Two identical upright plates, one each side, hold the video camera in a quadcopter's nose. Take the camera's pivot as the datum, x forward, y up.

The floor's top face is at y -17.5 and the roof's underside at y 17.5. The floor is 3 mm thick and has a slot 2 × 8 mm under the pivot, through which the plate must hold itself by grip. The roof has a pocket 2.2 × 8.2 mm, 2 mm deep, with a 1 mm rubber pad at its end. The pad should be squeezed by 0.2 mm to press the plate down.

The camera has M2 threads at the pivot and 6 mm below it. The pilot sets the tilt by hand, from level to 40° up. It must stop at both ends and stay put in flight. A 6 mm post stands with its axis 10.5 mm ahead of the pivot, 1.5 mm outside the plate's outer face. Order 4,000 a year.

The floor slot sets the thickness, so the cheek is routed from 2 mm phenolic laminate.

The lower tab is 8.06 mm long, 0.06 mm tight in its slot, and ends 0.2 mm short of the floor's underside. The upper tab reaches y 18.7, which squeezes the pad by 0.2 mm. The shoulder stays 0.2 mm below the roof, so the pad and not the plate takes up the tolerances. Round reliefs beside both tabs let the shoulders sit flat.

The body is 14 mm wide, which leaves 0.8 mm to the post.

The pivot hole is 2.2 mm. The second screw runs in a curved slot of 6 mm radius and the same width. Its end centres are 38° apart; the 0.2 mm of play round the screw makes up the full 40°. The slot's ends are the stops, and tightening the screws clamps the tilt. A hexagonal window above the pivot saves weight.

The model, in FreeCAD:

```python
"""Camera cheek. Lies flat: x points forward and y up from the pivot."""

import math
import FreeCAD as App
import Part
from FreeCAD import Vector

PLATE_T, ARM_T, CHEEK_T = 3, 5, 2  # sheet thicknesses
SHORT_POST = 27
LONG_POST = SHORT_POST + PLATE_T + ARM_T
WINDOW_R = 4.5
WINDOW_CORNER = 0.8
TILT_RANGE = 40
LOCK_R, M2_HOLE = 6, 2.2  # second screw under the pivot, in a curved slot
CHEEK_L, TAB_L, RELIEF_R = 14, 8, 0.9
TAB_PRESS, TAB_LEAD = 0.06, 0.4  # the lower tab is tight along its slot; lead-in of both tabs
TAB_PLAY, POCKET_DEPTH = 0.2, 2  # the upper tab enters a blind pocket under the top plate
CHEEK_PAD_T, CHEEK_SQUEEZE = 1, 0.2  # rubber in that pocket presses the cheek onto the bottom plate
CORNER_R = 0.5


def line(a, b):
    return Part.LineSegment(a, b).toShape()


def arc(a, b, c):
    return Part.Arc(a, b, c).toShape()


def polar(radius, angle):
    angle = math.radians(angle)
    return Vector(radius * math.cos(angle), radius * math.sin(angle), 0)


def prism(edges):
    return Part.Face(Part.Wire(edges)).extrude(Vector(0, 0, CHEEK_T))


def hexagon(radius):
    points = [Vector(radius * math.sin(k * math.pi / 3), -radius * math.cos(k * math.pi / 3), 0) for k in range(6)]
    solid = prism(Part.makePolygon(points + points[:1]).Edges)
    return solid.makeFillet(WINDOW_CORNER, [e for e in solid.Edges if e.BoundBox.ZLength > CHEEK_T / 2])


high, swing = LONG_POST / 2, TILT_RANGE - math.degrees((M2_HOLE - 2) / LOCK_R)
foot, shoulder, head = -high - PLATE_T + TAB_PLAY, high - TAB_PLAY, high + POCKET_DEPTH - CHEEK_PAD_T + CHEEK_SQUEEZE

# counterclockwise: lower tab, front edge, upper tab, back edge
edges = []
for root, end, length in ((-high, foot, TAB_L + TAB_PRESS), (shoulder, head, TAB_L)):
    out = 1 if end > 0 else -1
    x = length / 2
    halves = []
    for side in (out, -out):
        lead = Vector(side * x, end - out * TAB_LEAD, 0)
        inner = Vector(side * x, root, 0)
        outer = Vector(side * (x + 2 * RELIEF_R), root, 0)
        center = Vector(side * (CHEEK_L / 2 - CORNER_R), root - out * CORNER_R, 0)
        corner = center + Vector(0, out * CORNER_R, 0)
        halves.append([
            line(Vector(side * (x - TAB_LEAD), end, 0), lead),
            line(lead, inner),
            arc(inner, Vector(side * (x + RELIEF_R), root - out * RELIEF_R, 0), outer),
            line(outer, corner),
            arc(corner,
                center + Vector(side, out, 0) * (CORNER_R / math.sqrt(2)),
                center + Vector(side * CORNER_R, 0, 0)),
        ])
    edges += halves[0][::-1]
    edges.append(line(Vector(out * (x - TAB_LEAD), end, 0), Vector(-out * (x - TAB_LEAD), end, 0)))
    edges += halves[1]
    edges.append(line(Vector(-out * CHEEK_L / 2, -high + CORNER_R, 0), Vector(-out * CHEEK_L / 2, shoulder - CORNER_R, 0)))
cheek = prism(edges)

start, stop = -90 + (TILT_RANGE - swing) / 2, -90 + (TILT_RANGE + swing) / 2
middle = (start + stop) / 2
near, far = LOCK_R - M2_HOLE / 2, LOCK_R + M2_HOLE / 2
slot = prism([
    arc(polar(far, start), polar(far, middle), polar(far, stop)),
    arc(polar(far, stop), polar(LOCK_R, stop) + polar(M2_HOLE / 2, stop + 90), polar(near, stop)),
    arc(polar(near, stop), polar(near, middle), polar(near, start)),
    arc(polar(near, start), polar(LOCK_R, start) + polar(M2_HOLE / 2, start - 90), polar(far, start)),
])
window = hexagon(WINDOW_R).translated(Vector(0, 10, 0))
pivot = Part.makeCylinder(M2_HOLE / 2, CHEEK_T)

result = cheek.cut(slot).cut(window).cut(pivot)
Part.show(result)
```
